This frame brings the load of a prosthetic ankle's right bearing, 1.41 kN forward and 0.75 kN down, into the foot. Measure x forward and z up from the ankle axis, y outward from the foot's middle.

The bearing is 22 mm across, from y 19.5 to 25.5. A front bulkhead has its rear face at x 32.9, an M4 thread in its side at x 34.7, y 16.2, z −3.2, and a lug reaching to y 27.4, x 40.7, between z −59.8 and −49.8, with an M4 thread from below at x 36.8, y 21. A rear bulkhead, x −39.3 to −25, has an M3 thread in its side at x −31.5, y 15.3, z −18; the side leans inward by 18° there. Between the bulkheads lies a motor, 22 mm across, its axis at y 0, z −14.35. The sole plate's top is at z −69.3; the ground pushes up to 150 mm ahead. A lever swings 10° back and 20° forward. Its head, 25 mm in radius, keeps within y 19; its leg, 27 mm wide, steps out to y 24 between z −17.5 and −25, and ends at z −57.6. A rubber pad, 4 mm thick, 6 wide and 14 high, is glued to the frame in front of the leg and stops it at 20°. A clear guard is held by an M2 screw from behind at x −39.3, y 18, z −12.3; its 1 mm wing runs outside the leg from y 25.9, as far forward as x 19.7, between z −55.6 and −24.8. A cover shell is held by an M2.5 screw from outside at x 47, z −56.8. Sweat reaches everything; 50 a year.

Light, stiff and loaded at every step, the frame is milled from 7075 plate, from both sides. Sweat pits bare 7075, soonest beside steel, and a pit can start a fatigue crack. The frame is therefore anodised 10 µm thick and sealed, its threads plugged meanwhile. About half of the film grows outward, which narrows a bore by 0.01 mm, so the ring is bored to 22.01 mm and ends at 22. The film itself costs some fatigue strength, and is kept thin for that reason. The main plate is 7.4 mm thick. A ring of 16 mm radius surrounds the bearing, which slides in up to a 1.6 mm lip with 0.1 mm of end play, so the frame comes off by hand.

The ankle pushes forward. A saddle and a buttress therefore stand behind the front bulkhead and press on it, and the screws carry little of the thrust. The lug passes through a mortise in the pillar, with round reliefs for its sharp lower corners. Its screw from below clamps plate, frame and lug. A strut runs back to the rear bulkhead.

Where the leg swings, the plate is cut back to a web from y 24.6, which leaves 0.6 mm. Along the sole a toe reaches to x 104 and supports the plate against push-off. It tapers from 20 to 5 mm in depth, as the bending moment falls toward its tip, and a window lightens it.

The part in build123d (millimetres):

```python
"""Side frame right.

The origin lies in the foot's middle, 37.8 below the ankle axis; x points forward, y to the left and z up, so this frame lies at negative y.
Front frame and rear frame are the two bulkheads.
"""

import math
from build123d import *

ANKLE_Z = 37.8
MOTOR_Z = 23.45  # height of the motor's axis, about which the rear frame's top is round
PLANTARFLEXION = 20
LEG_HALF = 13.6
TIP_HALF = 12.2
TAPER_Z = -18
TIP_Z = -57.6
ANKLE_BEARING = (10, 13.8, 22, 6)  # 6900: bore, inner ring, outside, width
COLLAR_Y = 19.5
TRUNNION_Y = COLLAR_Y + ANKLE_BEARING[3]
REAR_BACK = -39.3
REAR_FRONT = -25
REAR_BOTTOM = -21.5
REAR_Y, REAR_TOP_R, REAR_CORNER = 20.8, 13.4, 2.6
SIDE_SCREW = (-31.5, 19.8)
PLATE_BACK = 32.9
LUG_FRONT = 40.7
PLATE_Y = 16.2
LUG_BOTTOM = -22
BAR_SCREW = (34.7, 34.6)
LUG_SCREW = (36.8, 21)
SIDE_IN = 19.8
SIDE_OUT = 27.2
PILLAR_IN, PILLAR_FRONT, PILLAR_TOP, FOOT_FRONT = 17, 43.5, 21, 50  # the pillar's inner part stands beside the front frame; the lever's sensor leads pass over its top
WEB_IN, WEB_BACK, LEG_ROOM_TOP = 24.6, 20, 30  # a web outside the lever's legs ties the pillar to its foot
LIP_BACK, LIP_OUT = 17.5, 25.7  # the guard's wing lies on a lip of the web, which keeps it off the lever
RING_R, RING_LIP_D, RING_PLAY, RING_LEAD_IN = 16, 19.5, 0.1, 0.5  # the ankle bearing slides into its ring, up to a lip
RING_FILM = 0.01  # the ring is bored so much wider, as the anodic film, 0.01 thick, narrows it again
BAR_BOSS_R, BAR_PAD_D, SIDE_BOSS_R, SIDE_BOSS_IN, SIDE_BOSS_TOP, STRUT_DROP = 6, 9.4, 5, 14.5, 28.5, 2.5
SADDLE = (12.5, 7)  # inner edge, bottom: it stands behind the front frame, beside the motor
BUTTRESS_FOOT, BUTTRESS_TOP = -24, -16  # it stands behind the front frame's lug, so that no screw takes the thrust
MORTISE_TOP, MORTISE_R, MORTISE_PLAY, MORTISE_RELIEF = -9, 2.6, 0.1, 3.2  # the lug goes through the pillar, and its sole screw clamps plate, foot and lug together
TOE_TIP, TOE_ROOT, TOE_CHORD, TOE_WINDOW = 104, -11.2, 5, (54, 84)  # the toe takes the push-off from the plate; a window lightens it
INSIDE_R = 3.1
BAR_SEAT_Y, SIDE_SEAT_Y = 26.2, 26.4
FRAME_SCREWS = [(BAR_SCREW, 4.5, 8.4, BAR_SEAT_Y), (SIDE_SCREW, 3.4, 6.5, SIDE_SEAT_Y)]  # place, hole, spot face, its floor
SMALL_THREAD = 6.5  # depth of the holes for the screws of guard and shell
BUMPER, BUMPER_Z = (4, 6, 14), -46  # the rubber pad that ends plantarflexion: thickness, width and height, and its place down the leg from the ankle axis
SOLE_Z = -31.5
SHELL_SCREW = (47, -19)
GUARD_LOW = -17.8
GUARD_HIGH = 13
GUARD_SCREW = (18, 25.5)
LOW = (Align.CENTER, Align.CENTER, Align.MIN)


def across(x):
    """The plane (y, z) at x, facing the toes."""
    return Plane.YZ.offset(x)


def along(y):
    """The plane (x, z) at y, facing the right side."""
    return Plane.XZ.offset(-y)


def outline(corners, plane=Plane.XY):
    """A face through corners (u, v) or (u, v, radius)."""
    marks = []
    for k, corner in enumerate(corners):
        here, radius = Vector(*corner[:2]), corner[2] if len(corner) > 2 else 0
        back, on = ((Vector(*corners[i % len(corners)][:2]) - here).normalized() for i in (k - 1, k + 1))
        half = math.radians(back.get_angle(on)) / 2
        crown = here + (back + on).normalized() * (radius / math.sin(half) - radius) if radius else None
        marks.append((here + back * (radius / math.tan(half)), crown, here + on * (radius / math.tan(half))))
    edges = []
    for (start, crown, end), following in zip(marks, marks[1:] + marks[:1]):
        if crown is not None:
            edges.append(Edge.make_three_point_arc(start, crown, end))
        if (following[0] - end).length > 1e-5:
            edges.append(Edge.make_line(end, following[0]))
    face = Face(Wire(edges))
    return plane * (face if face.normal_at().Z > 0 else -face)


def both_sides(half):
    """Corners of an outline that is symmetric about u = 0, from those with u >= 0."""
    return [*half, *((-c[0], *c[1:]) for c in half[::-1] if c[0])]


def block(x0, x1, y0, y1, z0, z1, mode=Mode.ADD):
    with Locations(((x0 + x1) / 2, (y0 + y1) / 2, (z0 + z1) / 2)):
        Box(abs(x1 - x0), abs(y1 - y0), abs(z1 - z0), mode=mode)


def rod(start, way, d, length, mode=Mode.ADD):
    with Locations(Plane(start, z_dir=way)):
        Cylinder(d / 2, length, align=LOW, mode=mode)


def hole(start, way, d, depth, point=False, lead_in=0.0):
    """A hole from start, flat or ending in a 140 degree drill point."""
    mouth = [(d / 2 + lead_in, 0), (d / 2, lead_in)] if lead_in else [(d / 2, 0)]
    section = [(0, 0), *mouth, (d / 2, depth), (0, depth + point * d / 2 * math.tan(math.radians(20)))]
    revolve(Plane(start, z_dir=way) * outline(section, Plane.XZ), Axis(start, way), mode=Mode.SUBTRACT)


def rear_outline():
    """The rear frame seen from the toes: round about the motor, straight flanks, and a square foot."""
    flank = math.asin((REAR_Y - REAR_TOP_R) / MOTOR_Z)
    top, crown = MOTOR_Z + REAR_TOP_R, REAR_TOP_R * math.tan((math.pi / 2 - flank) / 2)
    return both_sides([(REAR_Y, REAR_BOTTOM, REAR_CORNER), (REAR_Y, REAR_Y * math.tan(flank / 2), REAR_Y), (crown, top, REAR_TOP_R)])


LEG_TAPER = math.atan2(LEG_HALF - TIP_HALF, TAPER_Z - TIP_Z)
BUMPER_PLACE = Pos(0, 0, ANKLE_Z) * Rot(0, -PLANTARFLEXION, 0) * Pos(LEG_HALF + (BUMPER_Z - TAPER_Z) * math.tan(LEG_TAPER), 0, BUMPER_Z) * Rot(0, math.degrees(LEG_TAPER), 0)


def bumper_seat(z):
    """The pillar's back at a height, where the pad lies on it."""
    low, high = ((BUMPER_PLACE * Pos(BUMPER[0], 0, v)).position for v in (0, 1))
    return low.X + (z - low.Z) * (high.X - low.X) / (high.Z - low.Z), z


def meet(a, b, radius):
    """The corner between two lines, each (angle of its normal, distance from the ankle axis)."""
    (s, p), (t, q) = ((math.radians(angle), distance) for angle, distance in (a, b))
    return (p * math.sin(t) - q * math.sin(s)) / math.sin(t - s), ANKLE_Z + (q * math.cos(s) - p * math.cos(t)) / math.sin(t - s), radius


def side_boss():
    """The boss that lies on the rear frame's shoulder, and reaches back to the guard."""
    (x, z), r = SIDE_SCREW, SIDE_BOSS_R
    return [(x + r, SIDE_BOSS_TOP), (REAR_BACK, SIDE_BOSS_TOP, 1), (REAR_BACK, z + 2, 3), (x - 3, z - r, 3), (x + r, z - r, r)]


def side_outline():
    """A side frame seen from the side: foot and toe, pillar, the ring round the ankle bearing, and the strut to the rear frame."""
    front, top, back, strut, behind, under = (0, BAR_SCREW[0] + BAR_BOSS_R), (70, RING_R), (140, RING_R), (295, STRUT_DROP), (225, RING_R), (290, RING_R)
    (x, _), *boss = side_boss()
    return [(WEB_BACK, SOLE_Z, 1), (TOE_TIP, SOLE_Z, 2), (TOE_TIP, SOLE_Z + TOE_CHORD, 2), (PILLAR_FRONT, TOE_ROOT, INSIDE_R), (PILLAR_FRONT, 0, 20), (front[1], PILLAR_TOP, 20),
            meet(front, top, BAR_BOSS_R), meet(top, back, RING_R), meet(back, (270, ANKLE_Z - SIDE_BOSS_TOP), 5), *boss,
            meet((0, x), strut, INSIDE_R), meet(strut, behind, INSIDE_R), meet(behind, under, RING_R), meet(under, (0, LIP_BACK), 8),
            (LIP_BACK, GUARD_LOW + 1, 3), (WEB_BACK, LUG_BOTTOM, 6)]


def leg_room():
    """Where the lever's legs swing, seen from the side: from the buttress up the pads' seat, and back under the ring."""
    return [(0, BUTTRESS_FOOT), (WEB_BACK + 2, BUTTRESS_FOOT, 4), (PLATE_BACK - 3, BUTTRESS_TOP, 2), bumper_seat(BUTTRESS_TOP), (*bumper_seat(LEG_ROOM_TOP), 5), (0, ANKLE_Z - RING_R - 2)]


def wing_rebate():
    return [(0, SOLE_Z), (WEB_BACK, SOLE_Z), (WEB_BACK, GUARD_HIGH + 2, INSIDE_R), (0, GUARD_HIGH + 2)]


def saddle_outline():
    return [(*bumper_seat(SADDLE[1]), 0.5), (PLATE_BACK, SADDLE[1], 0.5), (PLATE_BACK, PILLAR_TOP, 0.5), (*bumper_seat(PILLAR_TOP), 0.5)]


def mortise():
    return [(PLATE_BACK, LUG_BOTTOM), (LUG_FRONT + MORTISE_PLAY, LUG_BOTTOM), (LUG_FRONT + MORTISE_PLAY, MORTISE_TOP, MORTISE_R), (PLATE_BACK, MORTISE_TOP, MORTISE_R)]


def mortise_reliefs():
    """Centres of the holes that clear the lug's lower corners."""
    return [(x + way * MORTISE_RELIEF / 4, z + MORTISE_RELIEF / 4) for (x, z), way in zip(mortise()[:2], (1, -1))]


def toe_window():
    back, front = TOE_WINDOW
    floor, slope = SOLE_Z + TOE_CHORD, (TOE_ROOT - SOLE_Z - TOE_CHORD) / (TOE_TIP - PILLAR_FRONT)
    return [(back, floor, INSIDE_R), (front, floor, 2.1), (back, floor + (front - back) * slope, INSIDE_R)]


def side_frame():
    """What both side frames share, drawn as the left one."""
    depth, (guard_y, guard_z) = SIDE_OUT - SADDLE[0], GUARD_SCREW
    with BuildPart() as frame:
        block(WEB_BACK, FOOT_FRONT, PILLAR_IN, SIDE_IN, SOLE_Z, PILLAR_TOP)
        block(REAR_BACK, TOE_TIP, SIDE_IN, SIDE_OUT, SOLE_Z, ANKLE_Z + RING_R + 1)
        extrude(outline(saddle_outline(), along(PILLAR_IN)), PILLAR_IN - SADDLE[0])
        extrude(outline(side_boss(), along(SIDE_IN)), SIDE_IN - SIDE_BOSS_IN)
        rod((BAR_SCREW[0], PLATE_Y, BAR_SCREW[1]), (0, 1, 0), BAR_PAD_D, SIDE_IN - PLATE_Y)
        extrude(outline(side_outline(), along(SIDE_OUT)), depth, mode=Mode.INTERSECT)
        extrude(outline(leg_room(), along(WEB_IN)), depth, mode=Mode.SUBTRACT)
        extrude(outline(wing_rebate(), along(SIDE_OUT)), SIDE_OUT - LIP_OUT, mode=Mode.SUBTRACT)
        extrude(outline(rear_outline(), across(REAR_BACK)), REAR_FRONT - REAR_BACK, mode=Mode.SUBTRACT)
        for opening in (mortise(), toe_window()):
            extrude(outline(opening, along(SIDE_OUT)), depth, mode=Mode.SUBTRACT)
        for x, z in mortise_reliefs():
            hole((x, SIDE_OUT, z), (0, -1, 0), MORTISE_RELIEF, depth)
        hole((0, SIDE_IN, ANKLE_Z), (0, 1, 0), ANKLE_BEARING[2] + RING_FILM, TRUNNION_Y + RING_PLAY - SIDE_IN, lead_in=RING_LEAD_IN)
        hole((0, SIDE_OUT, ANKLE_Z), (0, -1, 0), RING_LIP_D, depth)
        for (x, z), bore, spot_face, seat in FRAME_SCREWS:
            hole((x, SIDE_OUT, z), (0, -1, 0), bore, depth)
            hole((x, SIDE_OUT, z), (0, -1, 0), spot_face, SIDE_OUT - seat)
        hole((*LUG_SCREW, SOLE_Z), (0, 0, 1), 4.5, LUG_BOTTOM - SOLE_Z + 2)
        hole((SHELL_SCREW[0], SIDE_OUT, SHELL_SCREW[1]), (0, -1, 0), 2.5, SMALL_THREAD, point=True)
        hole((REAR_BACK, guard_y, guard_z), (1, 0, 0), 2, SMALL_THREAD, point=True)
    return frame.part


with BuildPart() as frame:
    add(side_frame().mirror(Plane.XZ))

result = frame.part
```
